This is the inner arm of a SCARA robot, between shoulder and elbow. x runs from the shoulder axis, negative towards the elbow; y across.

- Shoulder reducer, below: ring 110, twelve M4 on a 102 circle. Elbow reducer, on top at x -400: ring 90, twelve M3 on an 84 circle. Their faces are 68 apart; screws enter 6 and 5 mm.
- Room: 3.5 above the elbow face, 5 below the shoulder face, 70 each side of the middle.
- Underside: two M6 buffers with 16 mm spigots, 3 long, at -81/±16; 5 mm gauge pin at -62/0.
- Top: two M6 stops with 14 mm feet, 2.5 deep, at -344/±17; M8 lifting eye at -157/39.
- End caps: M3 at y ±45, 29.5 above and below mid-height.
- 98 N hung 300 beyond the elbow may bend the arm by 0.1 mm there. Joint torques: 127 and 70 N m.
- 1,000 a year.

Stiffness rules, not strength. A box 120 x 72 mm with 10 mm walls has a second moment of about 2.5 million mm⁴. Under 98 N it lets the load point sink about 0.06 mm.

The section is the same all along, so I extrude it in 6063-T6 and saw it to 515 mm. That leaves 5 mm beyond the shoulder ring and 10 beyond the elbow's. Two sloping 5 mm webs tie top and bottom and divide the wide walls into shorter spans.

Each reducer sits in a seat milled 2 mm deep, which centres its ring. The remaining 8 mm of wall holds the 6 and 5 mm of screw thread. The buffers' spigots and the stops' feet get shallow bores, so that a knock bears on the wall and not on the screws alone.

The M3 holes for the caps go straight into the ends of the thick walls. Fine grooves run along both sides.

The part in CadQuery (millimetres):

```python
"""First arm."""

import math
import cadquery as cq

LINK_1 = 400
PITCH = {3: 0.5, 4: 0.7, 5: 0.8, 6: 1, 8: 1.25}  # ISO metric coarse
TAP_DRILL = {3: 2.5, 4: 3.3, 5: 4.2, 6: 5, 8: 6.8}
LEAD_IN = 0.5
ZERO_HOLE, ZERO_D = (-62, 0), 5  # H7 in base and first arm: a gauge pin from inside the base sets the shoulder's zero
SHOULDER_GEAR = dict(outer=110, outer_pcd=102, screw=4)  # strain wave, size 25
ELBOW_GEAR = dict(outer=90, outer_pcd=84, screw=3)  # strain wave, size 20
OUTER_SCREWS = 12
ARM_SEAT = 2
ARM_W, ARM_H, ARM_CORNER, ARM_BULGE, ARM_FLAT, ARM_FALL = 120, 72, 10, 2, 25, 1
ARM_REAR, ARM_FRONT = 60, -455
ARM_WALL, WEB_T, WEB_TOP, WEB_FOOT = 10, 5, 8, 34
ARM_GROOVES, GROOVE_W, GROOVE_DEPTH = (-16.5, -12.9, -9.3, -5.7, -2.1, 1.5), 1.8, 0.6
BUFFERS = [(-81, -16), (-81, 16)]
BUSH_D = 16
BUSH_SINK = 3
ELBOW_STOPS = [(56 - LINK_1, -17), (56 - LINK_1, 17)]
SPACER_FOOT, SPACER_SINK = 14, 2.5  # spreads a knock over the aluminium
EYE_HOLE = (-157, 39)  # M8 for the transport eye
CAP_SCREWS = [(y, z) for y in (-45, 45) for z in (-29.5, 29.5)]


def circle_of(pcd, count, x=0):
    """A bolt circle that straddles the x axis."""
    angles = [math.radians(180 / count + 360 * k / count) for k in range(count)]
    return [(x + pcd / 2 * math.cos(a), pcd / 2 * math.sin(a)) for a in angles]


def turned(*profile):
    """A body of revolution about z from its (radius, z) corners."""
    return cq.Workplane("XZ").polyline(profile).close().revolve(360, (0, 0), (0, 1)).val()


def drill_depth(size, thread):
    return thread + 3 * PITCH[size]


def tapped(size, thread):
    """A blind tapped hole, down from z = 0."""
    r, deep = TAP_DRILL[size] / 2, drill_depth(size, thread)
    tip = deep + r / math.tan(math.radians(59))
    return turned((0, 0), (0, -tip), (r, -deep), (r, -thread), (size / 2, -thread), (size / 2, 0))


def seat(d, depth, lead=LEAD_IN):
    """A bore with a lead-in, down from z = 0."""
    return turned((0, 0), (0, -depth), (d / 2, -depth), (d / 2, -lead), (d / 2 + lead, 0))


def upper(z):
    """A workplane that faces up."""
    return cq.Workplane("XY", origin=(0, 0, z))


def lower(z):
    """A workplane that faces down."""
    return cq.Workplane(cq.Plane((0, 0, z), (1, 0, 0), (0, 0, -1)))


def end(x, way):
    """A workplane that looks along +x or -x."""
    return cq.Workplane(cq.Plane((x, 0, 0), (0, 1, 0), (way, 0, 0)))


def at(face, points, tool):
    """Copies of a tool at points of a workplane."""
    return face.pushPoints(points).eachpoint(lambda place: tool.moved(place), True)


def arm_body():
    """Bulged sides and a slightly crowned top, in y and z."""
    y, z = ARM_W / 2, ARM_H / 2
    return (
        end(ARM_FRONT, 1)
        .moveTo(0, z)
        .lineTo(ARM_FLAT, z)
        .tangentArcPoint((y - ARM_BULGE, z - ARM_FALL), relative=False)
        .threePointArc((y, 0), (y - ARM_BULGE, -z))
        .lineTo(0, -z)
        .mirrorY()
        .extrude(ARM_REAR - ARM_FRONT)
        .edges("|X")
        .edges("<Y or >Y")
        .fillet(ARM_CORNER)
    )


def arm_voids():
    y, z = ARM_W / 2 - ARM_WALL, ARM_H / 2 - ARM_WALL
    half = WEB_T / 2 / math.cos(math.atan2(WEB_FOOT - WEB_TOP, 2 * z))
    top, foot = WEB_TOP - half, WEB_FOOT - half
    voids = end(ARM_FRONT, 1).polyline([(-top, z), (top, z), (foot, -z), (-foot, -z)]).close()
    top, foot = WEB_TOP + half, WEB_FOOT + half
    for s in (-1, 1):
        voids = voids.polyline([(s * top, z), (s * y, z), (s * y, -z), (s * foot, -z)]).close()
    return voids.extrude(ARM_REAR - ARM_FRONT).edges("|X").fillet(4)


def arm_grooves():
    r = GROOVE_W ** 2 / (8 * GROOVE_DEPTH) + GROOVE_DEPTH / 2
    side = lambda z: ARM_W / 2 - ARM_BULGE * (2 * z / ARM_H) ** 2
    centres = [(s * (side(z) + r - GROOVE_DEPTH), z) for s in (-1, 1) for z in ARM_GROOVES]
    return end(ARM_FRONT, 1).pushPoints(centres).circle(r).extrude(ARM_REAR - ARM_FRONT)


ARM_TOP, ARM_TAP = ARM_H / 2, 13

shoulder, elbow = SHOULDER_GEAR, ELBOW_GEAR
shoulder_screws = circle_of(shoulder["outer_pcd"], OUTER_SCREWS)
elbow_screws = circle_of(elbow["outer_pcd"], OUTER_SCREWS, x=-LINK_1)

arm = (
    arm_body()
    .cut(arm_voids())
    .cut(arm_grooves())
    .cut(at(lower(-ARM_TOP), [(0, 0)], seat(shoulder["outer"], ARM_SEAT)))
    .cut(at(lower(ARM_SEAT - ARM_TOP), shoulder_screws, tapped(shoulder["screw"], ARM_TAP)))
    .cut(at(upper(ARM_TOP), [(-LINK_1, 0)], seat(elbow["outer"], ARM_SEAT)))
    .cut(at(upper(ARM_TOP - ARM_SEAT), elbow_screws, tapped(elbow["screw"], ARM_TAP)))
    .cut(at(lower(-ARM_TOP), BUFFERS, tapped(6, ARM_TAP)))
    .cut(at(upper(ARM_TOP), ELBOW_STOPS, tapped(6, ARM_TAP)))
    .cut(upper(ARM_TOP).pushPoints(ELBOW_STOPS).circle(SPACER_FOOT / 2).extrude(-SPACER_SINK))
    .cut(lower(-ARM_TOP).pushPoints(BUFFERS).circle(BUSH_D / 2).extrude(-BUSH_SINK))
    .cut(lower(-ARM_TOP).pushPoints([ZERO_HOLE]).circle(ZERO_D / 2).extrude(-ARM_WALL))
    .cut(at(upper(ARM_TOP), [EYE_HOLE], tapped(8, ARM_TAP)))
    .cut(at(end(ARM_FRONT, -1), CAP_SCREWS, tapped(3, 7)))
    .cut(at(end(ARM_REAR, 1), CAP_SCREWS, tapped(3, 7)))
)

result = arm
```
